At the rear of a small robot car, an upper and a lower body panel need joining on each side. The same piece keeps a pair of motor leads off the wheel.

Take the lower pin as datum, with y forward and z up.
- Upper pin: y = 20, z = 16. Both pins lie across the car.
- The panels' end faces are flush. The wheel's inner face is 5.5 mm outboard of them.
- The wheel is 64 mm across, with its axle at y = 12, z = -20.
- Pins are 4.8 mm, with a collar 5.8 across and 0.8 high on the panels' faces. Their lips, 5.6 across, catch 2.9 mm out and end at 3.7.

Two 1.3 mm leads are wound round the piece at the upper pin's height. Loads are hand forces only. Pupils may want spare holes at 8 mm pitch. Make 10,000 a year, for indoor use.

A straight bar between the pins would be shorter, but it slopes, and the leads would slide down it toward the wheel. An L gives them a level arm at the upper pin's height. The wheel's top is at z = 12, and the arm's lower edge is just above it.

The arm is 20 mm from corner to pin and the leg 16 mm, both 7.8 mm wide with round ends. Besides the two pinned holes there is one at the corner and one 8 mm along each arm, free for the pupil.

Thickness comes from the pins: 2.9 mm to the lips plus a 0.9 mm counterbore makes 3.8 mm. The lips stay below the outer face, and 1.7 mm is left to the wheel. At 3.8 mm the section is thin enough to mould solid.

It is ABS from a plain two-plate mould, drafted both ways from the middle.

The model, in build123d:

```python
"""Link. The origin is the corner hole, midway through the thickness; x runs forward along the arm, y up and z across the car.
The brief's datum, the lower pin, is at x = 0, y = -16."""

from functools import cache
from math import atan2, degrees, dist, radians, tan
from build123d import *

DRAFT, FINE_DRAFT = 1.0, 0.6
PITCH = 8.0
BEAM_W = 7.8
HOLE_D = 4.85
CBORE_D, CBORE_H = 6.0, 0.9
POCKET = [(-0.4, 1.7), (0.4, 1.7), (1.1, 2.7), (-1.1, 2.7)]  # core-out between two holes
POCKET_H = 2.8
FLANGE_T = 1.6
LINK_T = 3.8
LINK_ARM, LINK_LEG = 2.5 * PITCH, 2 * PITCH


def lean(depth, draft=FINE_DRAFT):
    """How far a drafted wall leans over its depth."""
    return depth * tan(radians(draft))


def turned(profile):
    """A body of revolution about z through the points (radius, z)."""
    with BuildPart() as body:
        with BuildSketch(Plane.XZ):
            with BuildLine():
                Polyline(profile, close=True)
            make_face()
        revolve(axis=Axis.Z)
    return body.part


def outline(points):
    """A flat face within the points."""
    with BuildSketch() as sketch:
        with BuildLine():
            Polyline(points, close=True)
        make_face()
    face = sketch.face()
    return face if face.normal_at().Z > 0 else -face


def run_outline(a, b, width=BEAM_W):
    """The outline of a straight beam from the hole at a to the hole at b."""
    with BuildSketch() as sketch:
        with Locations(((a[0] + b[0]) / 2, (a[1] + b[1]) / 2)):
            SlotCenterToCenter(dist(a, b), width, rotation=degrees(atan2(b[1] - a[1], b[0] - a[0])))
    return sketch.face()


@cache
def pin_hole(length=PITCH):
    """The room of a Technic pin hole along z, counterbored at both ends."""
    end, step = length / 2, length / 2 - CBORE_H
    half = [(HOLE_D / 2, step), (CBORE_D / 2 - lean(CBORE_H, 2 * DRAFT), step), (CBORE_D / 2, end), (0, end)]
    return turned(half + [(r, -z) for r, z in reversed(half)])


@cache
def core_outs():
    """The four pockets between two neighbouring holes of a beam along x."""
    with BuildPart() as pockets:
        with BuildSketch(Plane.XY.offset(PITCH / 2)):
            with PolarLocations(0, 2):
                add(outline(POCKET))
        extrude(amount=-POCKET_H, taper=DRAFT)
        mirror(about=Plane.XY)
    return pockets.part


runs = [((0, 0), (LINK_ARM, 0)), ((0, 0), (0, -LINK_LEG))]
thickness = LINK_T
cored = False
feet = None
flange = None

holes, gaps = set(), []
for a, b in runs:
    count, way = int(dist(a, b) / PITCH), (Vector(b) - Vector(a)).normalized()
    spots = [Vector(a) + way * PITCH * k for k in range(count + (dist(a, b) % PITCH == 0))] + [Vector(b)]
    holes |= {(round(p.X, 3), round(p.Y, 3)) for p in spots}
    gaps += [Location(Vector(a) + way * PITCH * (k + 0.5), degrees(atan2(way.Y, way.X))) for k in range(count)]
with BuildPart() as part:
    with BuildSketch():
        for a, b in runs:
            add(run_outline(a, b))
        if feet:
            add(feet)
    extrude(amount=thickness / 2, taper=FINE_DRAFT)
    mirror(about=Plane.XY)
    with Locations(*sorted(holes)):
        add(pin_hole(thickness), mode=Mode.SUBTRACT)
    if flange:
        extrude(flange, amount=FLANGE_T / 2, both=True)
    if cored:
        with Locations(*gaps):
            add(core_outs(), mode=Mode.SUBTRACT)

result = part.part
```
